A quadcopter's four arm hinges stand 32 mm tall on its bottom plate. This part joins their level tops, so that thrust can't tip them. The datum is the machine's centre, with x to the right and y forward.

- The hinge tops have M3 threads at (±29.4, ±72.4) and (±40.3, ±59.3) mm.
- The arms point outward at 40° from the x axis. Each puts up to 12 N m into its hinge, lifting the arm.
- A plastic cover sits on top. Its four M3 screws come from above at (±14, ±74) and need threads here.
- Leads loop up from the boards below. Keep |x| < 36 free for |y| < 45, and |x| < 20 free out to |y| = 66.
- It must be light, as it flies.
- 150 a year are needed.

Over the hinges' 32 mm height, 12 N m becomes 375 N, pushing inward at each corner. The leads need the middle, so the part is a flat frame, laser-cut from 2 mm 6061-T6 sheet with no tooling.

The side bars are 8 mm wide and take 375 × sin 40° = 241 N. Their ends are held level by the hinges, so over 119 mm they buckle at about 1,030 N. In 1 mm sheet that would fall to about 130 N, and they would fail.

The end bars are 12 mm wide and take 287 N. They also carry the cover's threads: four 4.2 mm holes, reamed for pressed-in M3 nuts, because 2 mm of aluminium is too thin to tap for a screw that is often undone. Across such a hole the stress is 287 / (7.8 × 2) = 18 MPa.

Eight 3.4 mm holes lie over the hinges' M3 threads. The corners are cut off between the end and side bars, and rounded to 6 mm.

The part in build123d (millimetres):

```python
"""Deck. Ties the tops of the four hinges"""

import math
from build123d import *

CHASSIS_T = 6
SHEET_T = 2
SHELL_SCREWS = [(s * 14, t * 74) for s in (1, -1) for t in (1, -1)]
DECK_PLAN, DECK_OPENING = [(31, 80), (48, 60)], [(24, 68), (40, 50)]
CLINCH_D = 4.2
ROOT_X, ROOT_Y = 41, 71
ARM_SWEEP = 40
ARMS = [(1, 1), (-1, 1), (-1, -1), (1, -1)]  # front right, front left, rear left, rear right
HINGE_HALF = 16
HINGE_SCREW_V = 8.5
TOP_SCREW_U = -8
UP = (Align.CENTER, Align.CENTER, Align.MIN)
CUT = Mode.SUBTRACT


def outline(points, radius=0, plane=Plane.XY):
    with BuildSketch(plane) as shape:
        with BuildLine():
            Polyline(*points, close=True)
        make_face()
        if radius:
            fillet(shape.vertices(), radius)
    return shape.sketch


def mirrored(quarter):
    """A whole outline from its corners in the front right quarter, listed from the nose to the flank."""
    right = quarter + [(x, -y) for x, y in reversed(quarter)]
    return (right + [(-x, y) for x, y in reversed(right)])[::-1]


def boss(d, z0, z1, at=((0, 0),), mode=Mode.ADD):
    with Locations(*[(x, y, z0) for x, y in at]):
        Cylinder(d / 2, z1 - z0, align=UP, mode=mode)


def bore(d, z0, z1, at=((0, 0),)):
    boss(d, z0, z1, at, CUT)


def spot(place, x=0, y=0, z=0):
    return (place * Pos(x, y, z)).position


def hand(arm):
    """1 where an arm folds to its left and its rotor turns anticlockwise, else -1."""
    return arm[0] * arm[1]


def bearing_of(arm):
    return math.degrees(math.atan2(arm[1] * math.sin(math.radians(ARM_SWEEP)), arm[0] * math.cos(math.radians(ARM_SWEEP))))


def corner(arm):
    return Pos(arm[0] * ROOT_X, arm[1] * ROOT_Y, CHASSIS_T + HINGE_HALF) * Rot(0, 0, bearing_of(arm))


def top_screw(arm, side):
    """side 1: on the side to which the arm folds; -1: the outer one, which takes a standoff."""
    return tuple(spot(corner(arm), TOP_SCREW_U, side * hand(arm) * HINGE_SCREW_V))[:2]


with BuildPart() as deck:
    extrude(outline(mirrored(DECK_PLAN), 6), SHEET_T, dir=(0, 0, 1))
    extrude(outline(mirrored(DECK_OPENING), 6), SHEET_T, dir=(0, 0, 1), mode=CUT)
    bore(3.4, 0, SHEET_T, [top_screw(arm, side) for arm in ARMS for side in (1, -1)])
    bore(CLINCH_D, 0, SHEET_T, SHELL_SCREWS)

result = deck.part
```
